At 2 bar of boost, the air in a diesel engine's stainless charge-air pipe, 76 mm across, pushes the pipe along its axis with 910 N, and this part must pass that push to the engine; another stay bears the pipe's weight and steadies it sideways. The engine offers two M10 threads in one upright face, level and 225 mm apart. Measured from the first thread, the pipe's axis runs parallel to the line of threads, 357 mm above it and 105 mm out from the face, and is straight only from 147 mm on toward the second thread and beyond; injection pipes pass 26 mm below the threads, the place is hot and shakes, and 400 parts are needed a year.

The push runs along the pipe, so the sheet should lie along it too. Standing across the pipe, a 5 mm plate as wide as this one, 261 mm, would take 910 x 0.357 = 325 N m on 1,090 mm³: 300 MPa, more than 304 bears without yielding. In its own plane the plate only passes the load to the bolts, 325 / 0.225 = 1.44 kN up on one and down on the other.

I cut a triangle from 5 mm stainless 304, which can be welded to the pipe, and fold it once. It stands flat on the engine's face and, 37 mm above the bolts, leans out by 18 degrees to meet the pipe's underside. Its top edge is 90 mm long and starts 6 mm after the pipe's bend, so the weld lies on straight tube. A window leaves two legs, at least 38 and 45 mm wide. The lower edge ends 18 mm below the bolts, clear of the injection pipes.

CAD program (OpenSCAD, mm):

```openscad
// Hot pipe brace.
// A triangle that stands on the engine's inlet manifold, and leans out to the pipe's underside.
// The origin is on the crankshaft's axis, at the flywheel housing's face. The first thread lies at (-200, 690, 478):
// y runs toward the second thread, z up, and -x out from the engine's upright face.

$fn = 96;
eps = 1;

CLEAR_10 = 11;
FAN_Z = 340;
CORE_HALF = 440;
HEADER_H = 110;
PORT_Z = CORE_HALF + HEADER_H / 2;
CHARGE_D = 76;
CHARGE_X = -305;
PIPE_STAY_T = 5;
BRACE_X = -200;
BRACE_BOLTS = [for (y = [690, 915]) [y, 478]];
BRACE_KNEE = 515;
BRACE_TOP = 90;
BRACE_LEG = 45;
STAY_EDGE = 18;
BEND_R = 8;     // inside the fold
WINDOW_R = 10;

low = BRACE_BOLTS[0][1];
knee = [BRACE_X, BRACE_KNEE];
y0 = BRACE_BOLTS[0][0] - STAY_EDGE;
y1 = BRACE_BOLTS[1][0] + STAY_EDGE;
rise = [CHARGE_X, FAN_Z + PORT_Z] - knee;
reach = norm(rise) - CHARGE_D / 2;
lean = atan2(rise[0], rise[1]);
top = knee + rise / norm(rise) * reach;

// A point (y, height up the leaning leg) on the slanted edge
function on_slant(high, inset = 0) =
    [y0 + inset + (y1 - BRACE_TOP - y0) * (high - STAY_EDGE) / (reach - STAY_EDGE), high];

function arc(centre, r, from, to, steps = 12) =
    [for (i = [0 : steps]) let (a = from + (to - from) * i / steps) centre + r * [cos(a), sin(a)]];

// The section of the folded sheet, in x and z
module bent() {
    outer = BEND_R + PIPE_STAY_T;
    centre = knee - outer * [1, tan(-lean / 2)];
    polygon(concat(
        [[BRACE_X, low - STAY_EDGE]],
        arc(centre, outer, 0, -lean),
        [top, top - PIPE_STAY_T * [cos(lean), -sin(lean)]],
        arc(centre, BEND_R, -lean, 0),
        [[BRACE_X - PIPE_STAY_T, low - STAY_EDGE]]
    ));
}

// What the leaning leg loses: the corner beyond the slanted edge, and the window
module leg_cuts() {
    start = on_slant(STAY_EDGE - eps);
    polygon([start, on_slant(reach + eps), [start[0], reach + eps]]);

    offset(r = WINDOW_R) offset(delta = -WINDOW_R)
        polygon([
            on_slant(BRACE_LEG / 2, BRACE_LEG),
            [y1 - BRACE_LEG, BRACE_LEG / 2],
            [y1 - BRACE_LEG, reach - STAY_EDGE]
        ]);
}

module hot_pipe_brace() {
    difference() {
        translate([0, y1, 0])
            rotate([90, 0, 0])
                linear_extrude(height = y1 - y0)
                    bent();

        translate([BRACE_X, 0, BRACE_KNEE])
            rotate([0, lean, 0])
                translate([-PIPE_STAY_T - eps, 0, 0])
                    rotate([90, 0, 90])
                        linear_extrude(height = PIPE_STAY_T + 2 * eps)
                            leg_cuts();

        for (bolt = BRACE_BOLTS)
            translate([BRACE_X - PIPE_STAY_T - eps, bolt[0], bolt[1]])
                rotate([0, 90, 0])
                    cylinder(d = CLEAR_10, h = PIPE_STAY_T + 2 * eps);
    }
}

hot_pipe_brace();
```
